A profile rail, 23 mm wide and 900 mm long, has to be mounted on the face of a welded upright: a steel tube whose wall is only 5 mm thick and not flat enough for a rail. Your part goes between the two.

The rail is held by eight M6 x 20 screws on its centre line, 120 mm apart, the first 30 mm from the end; 13 mm of each screw stays in the rail. The tube's flat face ends 15 mm outboard of that line. A carriage block, 84 mm long, runs along the rail and can pull on it with 6 kN at any place. The part must stay true after it has been joined to the tube. Each machine has two rails, so 600 pieces a year.

The tube's wall is too thin for the threads and too uneven for the rail, so the piece has to supply both depth and a true face. A sawn flat bar of S235 does it, welded to the tube and ground on top afterwards, when welding can't warp it any more.

It is 900 mm long like the rail and 30 mm wide, which is all that the tube's flat face offers. That leaves 3.5 mm beside the rail on each side.

Finished thickness is 12 mm. Each screw enters by 7 mm; if one alone takes the block's 6 kN, over about half the thread's cylinder, π × 6 × 7/2 = 66 mm², the thread sees 91 MPa. The eight holes are tapped right through, so each screw has 5 mm to spare before it could bottom.

The model, in CadQuery:

```python
"""Rail pad."""

import cadquery as cq

CAP = "ISO4762"
RAIL_L = 900
RAIL_PITCH = 120
RAIL_PAD = (30, 12)
RAIL_SCREW = (CAP, 6, 20)


def rail_screws():
    """Along a rail, whose middle is at y = 0."""
    count = RAIL_L // RAIL_PITCH + 1
    return [(0, (k - (count - 1) / 2) * RAIL_PITCH) for k in range(count)]


result = (
    cq.Workplane("XY")
    .rect(RAIL_PAD[0], RAIL_L)
    .extrude(-RAIL_PAD[1])
    .faces(">Z")
    .workplane(origin=(0, 0, 0))
    .pushPoints(rail_screws())
    .hole(RAIL_SCREW[1])
)
```
